A gear motor sits on top of a transformer core and drives a shaft beside it by chain. This part holds the motor.

- Datum: the middle of the core's top. x runs along the core, y across it, z up.
- Core clamps: flanges level with the top, at y ±40 to ±80, with M8 threads at x −40, 0 and 40, y ±64.
- Motor: face at x 20, axis at y 5.6, z 78.4, shaft 12 mm towards +x. Its body, 100 mm wide and 120 high, lies towards −x. Four M6 threads, 80 × 100 mm apart; 2.6 kg.
- Chain: at x 47, down to a shaft at y −100, z 34.7. It pulls 164 N and is tensioned by moving the motor 3 mm either way.
- The motor sprocket's hub starts at x 28.
- Chain guard: two M5 posts on the line from motor to shaft, 37.2 and 77.2 mm from the motor's axis.
- Cable saddles: M4 at y −64, z 63.4 and 118.4.
- 300 a year.

I fold an angle from 4 mm S235: a foot across both clamps and an upright for the motor's face. The upright stands parallel to the chain, so the sheet takes the pull edgewise, where it is stiff. 164 N at 78 mm above the foot is 12.8 N m. Over bolts 128 mm apart that lifts one side with only 100 N.

The foot runs under the motor, so the weight stands over the bolts. It uses the threads at x −40 and 0, through slots 15 mm long and 9 mm wide across the core. Sliding the whole bracket tensions the chain, and the motor needs no slots of its own.

The part is 160 mm wide, as far as the clamps' outer edges, and 140 mm high, just past the motor's flange. A 20 mm hole passes the shaft. The sheet's outer face is at x 24, 4 mm from the sprocket's hub. The guard's and saddles' holes are tapped in the sheet, and it is zinc-plated.

CAD program (FreeCAD, mm):

```python
"""Motor bracket. Stands across both upper clamps; the origin is the middle of the yoke's top."""

import math
import FreeCAD as App
import Part
from FreeCAD import Vector

CHANNEL_T = 4
REG_STEPS = ((80, 40), (64, 62), (38, 80))  # width and stack of each packet
REG_WINDOW = 486
REG_YOKE_H = 70
REG_STACK = REG_STEPS[-1][1]
REG_CLAMP_W = 40
REG_CLAMP_BOLT_Y = 64
REG_TOP = REG_WINDOW / 2 + REG_YOKE_H
CHAIN_PITCH = 9.525
LINKS_ACROSS, LINKS_UP, LINKS_TO_MOTOR, MOTOR_CHAIN_SLOPE = 21, 73, 12, 22.5
SHAFT_Y, SHAFT_Z = LINKS_ACROSS * CHAIN_PITCH / 2, LINKS_UP * CHAIN_PITCH / 2
MOTOR_Y = -SHAFT_Y + LINKS_TO_MOTOR * CHAIN_PITCH * math.cos(math.radians(MOTOR_CHAIN_SLOPE))
MOTOR_Z = SHAFT_Z + LINKS_TO_MOTOR * CHAIN_PITCH * math.sin(math.radians(MOTOR_CHAIN_SLOPE))
MOTOR_FACE_X = 20
MOTOR_SCREWS = (80, 100)
MOTOR_FOOT_XS = (-40, 0)
GUARD_SCREWS = 40
BRACKET_TIE_ZS = (40, -15)
CLEAR = {3: 3.4, 4: 4.5, 5: 5.5, 6: 6.6, 8: 9, 10: 11, 12: 13.5}
BOTH = (-1, 1)


def folded(a, b, c, t):
    """Section of a sheet that is folded square along a centre line."""
    u, v = (b - a).normalize(), (c - b).normalize()
    centre = b + (v - u) * (1.5 * t)
    sides = []
    for radius in (t, 2 * t):
        shift = radius - 1.5 * t
        sides.append([
            a - v * shift,
            centre - v * radius,
            centre + (u - v) * (radius / math.sqrt(2)),
            centre + u * radius,
            c + u * shift,
        ])
    inner, outer = sides
    edges = []
    for start, p1, p2, p3, end in (inner, outer[::-1]):
        edges += [
            Part.LineSegment(start, p1).toShape(),
            Part.Arc(p1, p2, p3).toShape(),
            Part.LineSegment(p3, end).toShape(),
        ]
        other = outer[-1] if end == inner[-1] else inner[0]
        edges.append(Part.LineSegment(end, other).toShape())
    return Part.Face(Part.Wire(edges))


def slot(x, y, length, width, height):
    """Slot along y, standing on z = 0."""
    r, s = width / 2, (length - width) / 2
    wire = Part.Wire([
        Part.LineSegment(Vector(x + r, y - s, 0), Vector(x + r, y + s, 0)).toShape(),
        Part.Arc(Vector(x + r, y + s, 0), Vector(x, y + s + r, 0), Vector(x - r, y + s, 0)).toShape(),
        Part.LineSegment(Vector(x - r, y + s, 0), Vector(x - r, y - s, 0)).toShape(),
        Part.Arc(Vector(x - r, y - s, 0), Vector(x, y - s - r, 0), Vector(x + r, y - s, 0)).toShape(),
    ])
    return Part.Face(wire).extrude(Vector(0, 0, height))


mid, axis_z = CHANNEL_T / 2, MOTOR_Z - REG_TOP
half = REG_STACK / 2 + REG_CLAMP_W
section = folded(
    Vector(MOTOR_FOOT_XS[0] - 15, -half, mid),
    Vector(MOTOR_FACE_X + mid, -half, mid),
    Vector(MOTOR_FACE_X + mid, -half, axis_z + 62),
    CHANNEL_T,
)
bracket = section.extrude(Vector(0, 2 * half, 0))

cuts = [slot(x, side * REG_CLAMP_BOLT_Y, 15, CLEAR[8], CHANNEL_T) for x in MOTOR_FOOT_XS for side in BOTH]

holes = [(MOTOR_Y, axis_z, 20 / 2)]
for i in BOTH:
    for j in BOTH:
        holes.append((MOTOR_Y + i * MOTOR_SCREWS[0] / 2, axis_z + j * MOTOR_SCREWS[1] / 2, CLEAR[6] / 2))
slope = math.radians(MOTOR_CHAIN_SLOPE)
for side in BOTH:
    along = -LINKS_TO_MOTOR * CHAIN_PITCH / 2 + side * GUARD_SCREWS / 2
    holes.append((MOTOR_Y + along * math.cos(slope), axis_z + along * math.sin(slope), 5 / 2))
for z in BRACKET_TIE_ZS:
    holes.append((-REG_CLAMP_BOLT_Y, axis_z + z, 4 / 2))
for y, z, radius in holes:
    cuts.append(Part.makeCylinder(radius, CHANNEL_T, Vector(MOTOR_FACE_X, y, z), Vector(1, 0, 0)))

result = bracket.cut(cuts)
Part.show(result)
```
